- Lower arm of a 180 kg palletizing robot, shoulder to elbow; 300 a year.
- Datum: shoulder axis x = 0; z = 0 where both reducers seat, entering from the left (−z).
- Shoulder reducer: spigot 330, flange 395, sixteen M16 on 363 mm, reaching z 95. Peak 17,500 N m.
- Elbow reducer at x 1,350: spigot 275, flange 325, sixteen M12 on 300 mm, reaching z 77. Peak 12,200 N m.
- Both take 140 mm screws from the right, and run in oil.
- Elbow, right: trunnion, spigot 190 x 14, eight M10 on 162 mm, outer face z 135.
- Balancer pin at x 1,060: shank 55 x 68, boss face z −127, pull 16.6 kN.
- Stops at z 12: the column's buffers meet this arm at radius 268, ±46°. It carries two 80 x 40 buffers (M12) at radius 226 about the elbow, 52° and −123°.
- Two conduit clamps on the right, M6 at 52 mm.
- Zeroing pins on column and forearm find 8 mm marks on this arm's left, at z −34: radius 238, −36° about the shoulder, and radius 200, 75° about the elbow.

Two large round seats joined by a stiff beam, with stops and a boss on the side, call for a casting. It is ductile iron, sand-cast round four cores: two reducer rooms, the hollow between them and the pin's bore.

The beam is a closed box with 12 mm walls. It is slimmest at x 800, 200 mm deep and 161 wide. As a plain box its section modulus is about 450,000 mm³, so even the whole shoulder peak gives 17.5 million / 450,000 = 39 MPa. It deepens toward both ends, where it runs into the drums.

The balancer pulls well to the left of the beam, so two 12 mm webs inside carry its boss across to the far wall. Dogs and buffer lugs are cast on. Both reducer seats are bored in one clamping, which keeps the axes parallel. Two 60 mm holes support the core and are plugged later.

CAD program (CadQuery, mm):

```python
"""Link arm. Here z = 0 lies 80 mm to the left of the brief's datum: the reducers seat at z = 80."""

import math
import cadquery as cq

LINK_L = 1350
A3_RANGE = (0, 155)
BOSS_GAP = 3
EYE_LIP = 5
STOCK = 3
DRAFT = 1.5
LINK_LEFT, LINK_MID, LINK_RIGHT, LINK_WALL = 40, 128, 215, 12
FOOT_R, HEAD_R = 216, 179
LINK_ROWS = [(60, 185), (200, 150), (400, 122), (800, 100), (1100, 102), (1220, 124), (1320, 155)]  # x, half width
LINK_WINDOWS = [(520, 25), (800, 20)]  # core prints
WINDOW_D = 60
JOINT_FACE, PILOT_DEPTH = 25, 5  # where the A2 and A3 carriers enter column and forearm
# sink, seat: the cast troughs for the case screws' heads: depth, and width of the floor
R2 = dict(flange=395, spigot=330, z1=60, case_pcd=363, case_n=16, case_m=16, sink=20, seat=26)
R3 = dict(flange=325, spigot=275, z1=60, case_pcd=300, case_n=16, case_m=12, sink=15, seat=20)
SPIGOT_L = 18
SPRING = dict(d=50, B=30.2, shank=68)  # the balancer's pivot
PIN_M = 12
BALANCER_Z = -75
BALANCER_ALONG = 1060
BUFFER_L = 40
BUFFER_M = 12
BUFFER_STUD = 20
BUFFER_Z = 92
A2_STOP_R, A2_DOG, A3_STOP_R, A3_DOG, LUG_LEFT, LUG_RIGHT = 268, 46, 226, (32, 52), 49, 138  # radii, and the dogs' faces in degrees from their link
MARK_Z = 46
A2_MARK = (238, -36)
A3_MARK = (200, 75)
BIG = dict(length=70, half=29, pitch=52, screw=70)  # the conduit clamp
PITCH = {6: 1, 8: 1.25, 10: 1.5, 12: 1.75}
CLEAR = {12: 13.5, 16: 17.5}


def polar(r, angle, about=(0, 0)):
    return about[0] + r * math.cos(math.radians(angle)), about[1] + r * math.sin(math.radians(angle))


def circle_of(pcd, count):
    return [polar(pcd / 2, (180 + 360 * k) / count) for k in range(count)]


def up(z, at=(0, 0)):
    return cq.Location((at[0], at[1], z))


def down(z, at=(0, 0)):
    return cq.Location((at[0], at[1], z), (1, 0, 0), 180)


def outline(plane, corners):
    """A closed wire from corners (x, y) or (x, y, radius)."""
    points, turns = [cq.Vector(*c[:2]) for c in corners], []
    for k, corner in enumerate(corners):
        p = points[k]
        if len(corner) < 3:
            turns.append([p])
            continue
        a, b = (points[k - 1] - p).normalized(), (points[(k + 1) % len(points)] - p).normalized()
        r, half = corner[2], a.getAngle(b) / 2
        reach = r / math.tan(half)
        turns.append([p + a * reach, p + (a + b).normalized() * (r / math.sin(half) - r), p + b * reach])
    path = cq.Workplane(plane).moveTo(turns[-1][-1].x, turns[-1][-1].y)
    for turn in turns:
        path = path.lineTo(turn[0].x, turn[0].y)
        if len(turn) > 1:
            path = path.threePointArc(turn[1], turn[2])
    return path.close()


def spun(profile, at=up(0)):
    """A solid of revolution about z from corners (r, z) or (r, z, radius)."""
    return outline("XZ", profile).revolve(360, (0, 0, 0), (0, 1, 0)).solids().val().moved(at)


def slab(corners, at=(0, 0)):
    """A cast plate: the outline lies on the parting, and leans in toward both faces, where its edges are rounded."""
    return (
        outline("XY", corners).extrude(LUG_RIGHT - LINK_MID, taper=DRAFT)
        .union(outline("XY", corners).extrude(LUG_LEFT - LINK_MID, taper=DRAFT))
        .faces("<Z or >Z").edges().fillet(3)
        .translate((at[0], at[1], LINK_MID))
        .val()
    )


def drum(r, z0, z1, mid, edge, at=(0, 0)):
    """A cast hub, widest on the parting."""
    lean = math.tan(math.radians(DRAFT))
    return spun([(0, z0), (r - (mid - z0) * lean, z0, edge[0]), (r, mid), (r - (z1 - mid) * lean, z1, edge[1]), (0, z1)], up(0, at))


def blend(casting, shape, radius):
    """Adds a body to a casting, with a fillet in the corner where they meet."""
    old = cq.Compound.makeCompound(casting.val().Edges() + shape.Edges())

    def is_new(edge):
        return cq.Vertex.makeVertex(*edge.positionAt(0.5).toTuple()).distance(old) > 0.01

    return casting.union(shape).edges().filter(is_new).fillet(radius)


def seat(at, d, depth, lead=0):
    """A bore or spot face; lead: its chamfer"""
    mouth = [(d / 2, -lead), (d / 2 + lead, 0)] if lead else [(d / 2, 0)]
    return spun([(0, -depth), (d / 2, -depth), *mouth, (0, 0)], at)


def groove(at, d, w, depth):
    return spun([(d / 2, 0), (d / 2, -depth), (d / 2 + w, -depth), (d / 2 + w, 0)], at)


def drilled(at, spots, d, depth):
    return [seat(at * up(0, spot), d, depth) for spot in spots]


def tapped(at, spots, m, engaged):
    pitch = PITCH[m]
    thread = math.ceil(engaged + 1.5 * pitch)
    depth = math.ceil(thread + 3 * pitch)
    r = round(m - pitch, 1) / 2
    tip = r / math.tan(math.radians(70))
    profile = [(0, -depth - tip), (r, -depth), (r, -thread), (m / 2, -thread), (m / 2, 0), (0, 0)]
    return [spun(profile, at * up(0, spot)) for spot in spots]


def section(x, half, z0, z1, n=5, mid=LINK_MID):
    """The outline across X at x: half its width on the parting at mid, z0 to z1 high, leaning in by the draft. n: 2 an ellipse, 6 nearly square."""
    edges = []
    for high in (z1 - mid, z0 - mid):
        lean = math.tan(math.radians(DRAFT)) * abs(high)
        fine = []
        for k in range(401):
            t = k * math.pi / 400
            rise = math.sin(t) ** (2 / n) if 0 < k < 400 else 0
            y = (half - lean * rise) * math.copysign(abs(math.cos(t)) ** (2 / n), math.cos(t))
            fine.append(cq.Vector(x, y, mid + high * rise))
        run = [0]
        for a, b in zip(fine, fine[1:]):
            run.append(run[-1] + (b - a).Length)
        points = [fine[0]]
        for k in range(1, 12):
            s = run[-1] * k / 12
            i = max(j for j in range(400) if run[j] <= s)
            points.append(fine[i] + (fine[i + 1] - fine[i]) * ((s - run[i]) / (run[i + 1] - run[i])))
        points.append(fine[-1])
        ways = [cq.Vector(0, -lean, way * high).normalized() * (run[-1] / 12) for way in (1, -1)]
        edges.append(cq.Edge.makeSpline(points, tangents=ways, parameters=list(range(13)), scale=False))
    return cq.Wire.assembleEdges(edges)


def even(rows, count=10):
    """Rows at even steps, on a curve that passes through the given ones and never overshoots them."""
    steps = [b[0] - a[0] for a, b in zip(rows, rows[1:])]
    rates = [(b[1] - a[1]) / h for a, b, h in zip(rows, rows[1:], steps)]
    slopes = [rates[0], *(2 * p * q / (p + q) if p * q > 0 else 0 for p, q in zip(rates, rates[1:])), rates[-1]]
    for i in range(count):
        s, k = i * sum(steps) / (count - 1), 0
        while k < len(steps) - 1 and s > steps[k]:
            s, k = s - steps[k], k + 1
        t, h = s / steps[k], steps[k]
        a, b, p, q = rows[k][1], rows[k + 1][1], slopes[k], slopes[k + 1]
        yield rows[k][0] + s, (1 + 2 * t) * (1 - t) ** 2 * a + t * (1 - t) ** 2 * h * p + t * t * (3 - 2 * t) * b + t * t * (t - 1) * h * q


def body(rows, wall=0):
    """A smooth solid along X through sections; with a wall, the room inside it."""
    return cq.Workplane(obj=cq.Solid.makeLoft([section(x, y - wall, 47 + wall, 208 - wall) for x, y in even(rows)]))


def group(shapes):
    return cq.Workplane().newObject(shapes)


A3_AT = (LINK_L, 0)
UPPER_PIN = (BALANCER_ALONG, 0)
CARRIER_Z = JOINT_FACE - PILOT_DEPTH
ORIGIN = [(0, 0)]
JOINTS = [(R2, (0, 0)), (R3, A3_AT)]
EYE_WIDTH = EYE_LIP + round(SPRING["B"]) + 15
PIN_FACE = BALANCER_Z + EYE_WIDTH / 2 + BOSS_GAP
LINK_CLAMPS = [up(LINK_RIGHT, (400, -45)), up(LINK_RIGHT, (900, -45))]


def clamp_seat(clamp, at):
    spots = [(0, -clamp["pitch"] / 2), (0, clamp["pitch"] / 2)]
    return [seat(at * up(STOCK), clamp["length"] + 14, STOCK), *tapped(at, spots, 6, clamp["screw"] - 2 * clamp["half"])]


def clamp_pad(clamp, at, height):
    r = clamp["length"] / 2 + 6
    return spun([(0, -height), (r + height / 8, -height), (r, STOCK, 2), (0, STOCK)], at)


# Stops (r, angle, side): where a dog meets its buffer; the lug lies anticlockwise of it if side is 1
A3_STOPS = [(A3_STOP_R, face - limit, side) for limit, face, side in zip(A3_RANGE, A3_DOG[::-1], (1, -1))]
A2_STOPS = [(A2_STOP_R, -side * A2_DOG, side) for side in (1, -1)]


def behind(stop, *corners):
    """Corners given outward from the buffer's axis, and backward from the face on which it meets the dog."""
    r, angle, side = stop
    return [(*polar(side * back, angle + 90, polar(r + out, angle)), radius) for out, back, radius in corners][::side]


def buffer_place(stop, parting):
    """On the lug's face, which leans by the draft."""
    r, angle, side = stop
    lean = math.copysign(DRAFT, side * (parting - BUFFER_Z))
    return (
        cq.Location((0, 0, 0), (0, 0, 1), angle)
        * cq.Location((r, side * BUFFER_L, parting), (1, 0, 0), lean)
        * cq.Location((0, 0, BUFFER_Z - parting), (1, 0, 0), 90 * side)
    )


def mark_seat(at):
    tip = 4 / math.tan(math.radians(59))
    return [seat(at * up(STOCK), 28, STOCK), spun([(0, -0.5 - tip), (4, -0.5), (4, 0), (0, 0)], at)]


def mark_pad(at):
    return spun([(0, -8), (13, -8), (12, STOCK, 2), (0, STOCK)], at)


LINK_BUFFERS = [up(0, A3_AT) * buffer_place(stop, LINK_MID) for stop in A3_STOPS]
LINK_MARKS = [down(MARK_Z, polar(*A2_MARK)), down(MARK_Z, polar(*A3_MARK, A3_AT))]
LINK_VENT = cq.Location((712, 101, LINK_MID), (1, 0, 0), -90)
COVER_D = 240
COVER_PCD = 220
COVER_Z = LINK_RIGHT - STOCK
TRUNNION_D, TRUNNION_T, TRUNNION_PCD = 190, 14, 162
PIN_FLOOR, PIN_SCREW = PIN_FACE + SPRING["shank"] + 2, 55  # the balancer pin's bore, and the seat of its screw
LINK_PLUGS = [polar(142, a) for a in (76, 256)] + [polar(114, a, A3_AT) for a in (90, 270)]


def case_seat(unit, at):
    shoulder = CARRIER_Z + unit["z1"]
    return [seat(down(shoulder - STOCK, at), unit["flange"] + 2, STOCK), seat(down(shoulder, at), unit["spigot"], SPIGOT_L + 2, 1)]


def case_screws(unit, at):
    floor = LINK_RIGHT - unit["sink"]
    return [
        groove(up(floor + STOCK, at), unit["case_pcd"] - unit["seat"], unit["seat"], STOCK),
        *drilled(up(floor, at), circle_of(unit["case_pcd"], unit["case_n"]), CLEAR[unit["case_m"]], floor - CARRIER_Z - unit["z1"]),
    ]


def window_seat(at, rise, depth):
    return [seat(at * up(rise), WINDOW_D + 16, rise), seat(at, WINDOW_D, depth, 1)]


def link_inner():
    cuts = [
        # balancer pin: floor, boss face, bore H7 and screw
        seat(down(PIN_FLOOR - STOCK, UPPER_PIN), SPRING["d"] - 8, STOCK),
        seat(down(PIN_FACE, UPPER_PIN) * up(STOCK), 100, STOCK),
        seat(down(PIN_FACE, UPPER_PIN), SPRING["d"] + 5, PIN_FLOOR - PIN_FACE, 1),
        seat(down(PIN_FLOOR, UPPER_PIN), CLEAR[PIN_M], PIN_SCREW - PIN_FLOOR),
    ]
    for unit, at in JOINTS:
        cuts += case_seat(unit, at)
    for at in LINK_MARKS:
        cuts += mark_seat(at)
    return cuts


def link_outer():
    trunnion = up(LINK_RIGHT - TRUNNION_T, A3_AT)
    cuts = [
        # cover seat, O-ring groove and screws
        seat(up(LINK_RIGHT), COVER_D + 2, STOCK),
        groove(up(COVER_Z), 195, 4, 2.4),
        *tapped(up(COVER_Z), circle_of(COVER_PCD, 8), 8, 14),
        # trunnion face, seat H7, O-ring groove and screws
        seat(trunnion * up(STOCK), TRUNNION_D - 8, STOCK),
        seat(up(LINK_RIGHT, A3_AT), TRUNNION_D, TRUNNION_T, 1),
        groove(trunnion, 130, 4, 2.4),
        *tapped(trunnion, circle_of(TRUNNION_PCD, 8), 10, 18),
        # pin screw seat
        seat(up(LINK_RIGHT, UPPER_PIN), 20, LINK_RIGHT - PIN_SCREW),
        # oil plug seats, oil plugs and oil ways
        *drilled(up(COVER_Z + STOCK), LINK_PLUGS, 24, STOCK),
        *drilled(up(COVER_Z), LINK_PLUGS, 16, 14),
        *drilled(up(COVER_Z), LINK_PLUGS, 14.5, 48),
    ]
    for unit, at in JOINTS:
        cuts += case_screws(unit, at)
    for at in LINK_WINDOWS:
        cuts += window_seat(up(206, at), STOCK, 14)
    for at in LINK_CLAMPS:
        cuts += clamp_seat(BIG, at)
    return cuts


def link_jig():
    cuts = [seat(LINK_VENT * up(2), 16, LINK_WALL + 4)]  # core vent
    for at in LINK_BUFFERS:
        cuts += tapped(at, ORIGIN, BUFFER_M, BUFFER_STUD)
    return cuts


def link_outside():
    link = body(LINK_ROWS)
    link = blend(link, drum(FOOT_R, LINK_LEFT, LINK_RIGHT, LINK_MID, (10, 16)), 20)
    link = blend(link, drum(HEAD_R, LINK_LEFT, LINK_RIGHT, LINK_MID, (10, 14), A3_AT), 20)
    link = link.union(spun([(0, PIN_FACE - STOCK), (44, PIN_FACE - STOCK, 3), (54, 42, 25), (80, 56), (0, 56)], up(0, UPPER_PIN)))
    lugs = [slab(behind(stop, (-80, BUFFER_L, 6), (44, BUFFER_L, 6), (44, 80, 24), (-100, 125, 6)), A3_AT) for stop in A3_STOPS]
    dogs = [slab(behind(stop, (-80, 0, 6), (42, 0, 6), (42, 75, 24), (-80, 75, 6))) for stop in A2_STOPS]
    link = link.union(group(lugs + dogs + [mark_pad(at) for at in LINK_MARKS]))
    for at in LINK_CLAMPS:
        link = blend(link, clamp_pad(BIG, at, 22), 5)
    for unit, at in JOINTS:
        r, half, floor = unit["case_pcd"] / 2, unit["seat"] / 2 + 1, LINK_RIGHT - unit["sink"] + STOCK
        link = link.cut(spun([(r - half, floor), (r + half, floor), (r + half + 1, LINK_RIGHT + 1), (r - half - 1, LINK_RIGHT + 1)], up(0, at)))
    return link


def link_cores():
    """The two reducer rooms and the hollow between them"""
    webs = (
        cq.Workplane()
        .pushPoints([(BALANCER_ALONG, -32), (BALANCER_ALONG, 32)])
        .rect(130, LINK_WALL)
        .extrude(250)
        .edges("|Z")
        .fillet(5)
    )
    hollow = (
        body(LINK_ROWS, LINK_WALL)
        .cut(cq.Workplane().circle(FOOT_R - 3).extrude(250))
        .cut(cq.Workplane().center(*A3_AT).circle(HEAD_R - 3).extrude(250))
        .cut(webs)  # two webs carry the balancer's boss
        .cut(group([spun([(0, -30), (36, -30, 5), (42, 0), (0, 0)], at) for at in LINK_CLAMPS]))
        .union(group([spun([(0, 180), (WINDOW_D / 2 - 2, 180), (WINDOW_D / 2 - 5, 260), (0, 260)], up(0, at)) for at in LINK_WINDOWS]))
    )
    face, wide, r = LINK_RIGHT - TRUNNION_T + STOCK, TRUNNION_D / 2 - STOCK, SPRING["d"] / 2 - 1
    rooms = []
    for (unit, at), mouth in zip(JOINTS, ([(90, 185)], [(55, 167), (55, face), (wide, face)])):
        flange, spigot = unit["flange"] / 2, unit["spigot"] / 2 - STOCK
        rooms.append(spun([(0, -20), (flange + 0.5, -20), (flange + 4, 77), (spigot, 77), (spigot, mouth[0][1], 8),
                           *mouth, (mouth[-1][0] - 2, 260), (0, 260)], up(0, at)))
    pin = spun([(0, PIN_FACE - 70), (r - 3, PIN_FACE - 70), (r, PIN_FLOOR - STOCK), (0, PIN_FLOOR - STOCK)], up(0, UPPER_PIN))
    return group([*hollow.solids().vals(), *rooms, pin])


result = link_outside().cut(link_cores()).cut(group(link_inner() + link_outer() + link_jig()))
```
